- Keeps two ball bearings apart on a long upright shaft that turns inside a hollow spindle.
- Bearings: 80 x 125 x 22 mm. The facing sides of their inner rings are 487 mm apart, and each ring's face is 93.5 mm across.
- The shaft is 80 mm across at the bearings and 78 mm between them. The part is slid on over an 80 mm seat.
- The spindle's bore round it is 115 mm and turns at 50 rpm; the shaft turns at up to 32 rpm.
- Load: a lock nut at the shaft's lower end clamps both inner rings through this part against a shoulder at the top.
- The lower bearing's outer ring can shift by 2 mm before it meets a shoulder.
- Closed space between sealed bearings, without slurry.
- 40 a year.

One nut has to clamp two inner rings that are 487 mm apart, so a tube carries its force from one to the other. Its wall must lie between the 80 mm seat and the 93.5 mm edge of the rings.

Seamless tube of 88.9 x 4 mm fits there as it is bought, provided that it is ordered cold-drawn, with its bore held to 80.9 ± 0.6 mm. The bore then slides over the seats with 0.9 mm to spare, and 0.3 mm at worst, and the outside stays 13 mm from the spindle's bore. Hot-finished tube won't do: with 1% on its outside and 12.5% on its wall, its bore can be as small as 79.0 mm, which doesn't pass the 80 mm seat. Neither diameter needs turning.

The section is 1067 mm², so each 10 kN of clamping adds only 9 N/mm² and shortens the C45 tube by 0.02 mm.

Only the ends are machined, faced to 487 mm. They must be square and parallel, since a skewed end would tilt the inner rings. The length itself is less critical, because the lower bearing has 2 mm to float.

The part in CadQuery (millimetres):

```python
"""Sun spacer."""

import cadquery as cq


class Ring:
    """A bearing, seal, lock nut, spacer or washer."""

    def __init__(self, bore, d, b):
        self.bore = bore
        self.d = d
        self.b = b


SPINDLE_Z = 500
SPINDLE_TOP = 1031
SUN_BEARING = Ring(80, 125, 22)
SUN_SPACER = Ring(80.9, 88.9, SPINDLE_TOP - SPINDLE_Z - 2 * SUN_BEARING.b)

ring = SUN_SPACER

washer = cq.Workplane("XY").circle(ring.d / 2).circle(ring.bore / 2).extrude(ring.b)

result = washer
```
